This is the top plate of a felling head that hangs from a crane. Datum: the rotator's axis, x across, y to the rear.

Above, the rotator's flange takes six M16 bolts on a 173 mm circle, the first on the x axis, reaching 16 mm into the plate. Water must drain from under the flange.

Welded below: a 120 x 80 mm box beam centred at y = -45, and an upright plate 392 mm wide with its rear face at y = 125. Welded on top: a rim 240 mm wide from y = -114, and a knife curved to 90 mm radius about y = 215, which stems slide past.

Pins of 25 mm stand at (±120, 190) and (±140, -70), and are also held in plates 165 mm below. Pins with 32 mm heads at (±156.5, 150) are fitted through the plate. A 12 mm proximity switch at (148, -113) senses the plate's underside from 5 mm below, so the plate must cover it.

Stripping pulls down with 39 kN, centred on the stem at y = 200, and pushes up at the beam. We need 60 a year.

Everything here is a flat pattern of holes and edges, so I laser cut it from S355 plate. The thickness is 18 mm: the M16 bolts get a full diameter of thread and still end above the beam. Two of the threads lie over the beam, so all six are tapped before it is welded on. The 25 mm pin holes are reamed after welding, in line with the plates below.

A 110 x 54 mm rounded slot drains the flange. It costs strength. Near its front edge 39 kN acts on a lever of about 185 mm, and some 250 mm of plate is left, which would give about 530 MPa if the plate worked alone. That is beyond the yield of S355, so the plate relies on the flange bolted across the slot; this is to be tested.

The rear edge is hollowed to 90 mm radius, flush with the knife's face, so the stem meets no step. Lobes of 32 mm radius surround the rear pins, and 36 mm holes let the headed pins through. In front, tabs reach out to y = -124 to cover the switch.

CAD program (FreeCAD, mm):

```python
"""Deck."""

import math
import FreeCAD as App
import Part
from FreeCAD import Vector

PIN_D = 25
DECK_T = 18
DECK_FRONT = -114
DECK_HALF = 172
DECK_WING = 203
DECK_TAB = -124
ROTATOR_PCD = 173
ROTATOR_BOLT = 16
RIM_HALF = 120
BACK_Y = 125
BACK_KNIFE_R = 90
ARM_X = 120
ARM_Y = 190
ARM_SWING = 95
ARM_LEVER = 54
ARM_ANCHOR, PIN_ACCESS = (140, -70), 36


def polar(length, angle, centre=(0, 0)):
    return (centre[0] + length * math.cos(math.radians(angle)), centre[1] + length * math.sin(math.radians(angle)))


def lobe(x, y, radius):
    """In a profile: the outline wraps a circle about (x, y); a negative radius is a hollow."""
    return (x, y, 0, radius)


def turned(v, angle):
    return App.Rotation(Vector(0, 0, 1), angle).multVec(v)


def tangent_arc(start, tangent, end):
    """An arc from start, where it runs along the unit vector tangent, to end."""
    span = (end - start).Length
    chord = (end - start) * (1 / span)
    middle = start + (tangent + chord) * (span / (2 * (1 + tangent.dot(chord))))
    return Part.Arc(start, middle, end).toShape()


def profile(*spots):
    """A face, anticlockwise through corners (x, y), rounded corners (x, y, radius) and lobes."""
    spots = [(Vector(s[0], s[1], 0), *s[2:], 0, 0)[:3] for s in spots]
    lines = []
    for (a, _, ra), (b, _, rb) in zip(spots, spots[1:] + spots[:1]):
        span = (b - a).Length
        out = turned((b - a) * (1 / span), -math.degrees(math.acos((ra - rb) / span)))
        lines.append([a + out * ra, b + out * rb, turned(out, 90)])
    for (_, round_off, _), before, after in zip(spots, lines[-1:] + lines, lines):
        if round_off:
            back = round_off * math.tan(before[2].getAngle(after[2]) / 2)
            before[1], after[0] = before[1] - before[2] * back, after[0] + after[2] * back
    edges = []
    for (_, round_off, radius), before, after in zip(spots, lines[-1:] + lines, lines):
        if round_off or radius:
            edges.append(tangent_arc(before[1], before[2], after[0]))
        edges.append(Part.LineSegment(after[0], after[1]).toShape())
    return Part.Face(Part.Wire(edges))


def both_sides(*half):
    """The right half of an outline, from its foot to its top, and its mirror image back down."""
    return (*half, *((-s[0], *s[1:]) for s in reversed(half) if s[0]))


def holes(d, *places):
    return [Part.makeCylinder(d / 2, DECK_T + 2, Vector(x, y, -1)) for x, y in places]


ARM_ROD_PIN = polar(ARM_LEVER, -ARM_SWING / 2, (ARM_X, ARM_Y))

deck = profile(*both_sides((RIM_HALF + 4, DECK_FRONT, 6), (RIM_HALF + 14, DECK_TAB, 6), (DECK_HALF, DECK_TAB, 10), (DECK_HALF, 40, 30), (DECK_WING, 85, 20), (DECK_WING, BACK_Y + 22, 10),
                           lobe(ARM_X, ARM_Y, 32), lobe(0, BACK_Y + BACK_KNIFE_R, -BACK_KNIFE_R))).extrude(Vector(0, 0, DECK_T))

# drains the rotator's seat
drain = profile((-55, 7, 24), (55, 7, 24), (55, 61, 24), (-55, 61, 24))
drain.translate(Vector(0, 0, -1))
cuts = [drain.extrude(Vector(0, 0, DECK_T + 2))]
cuts += holes(ROTATOR_BOLT, *(polar(ROTATOR_PCD / 2, 60 * i) for i in range(6)))
cuts += holes(PIN_D, *((s * x, y) for s in (-1, 1) for x, y in ((ARM_X, ARM_Y), ARM_ANCHOR)))
cuts += holes(PIN_ACCESS, ARM_ROD_PIN, (-ARM_ROD_PIN[0], ARM_ROD_PIN[1]))  # the pins with 32 mm heads pass through

result = deck.cut(cuts)
Part.show(result)
```
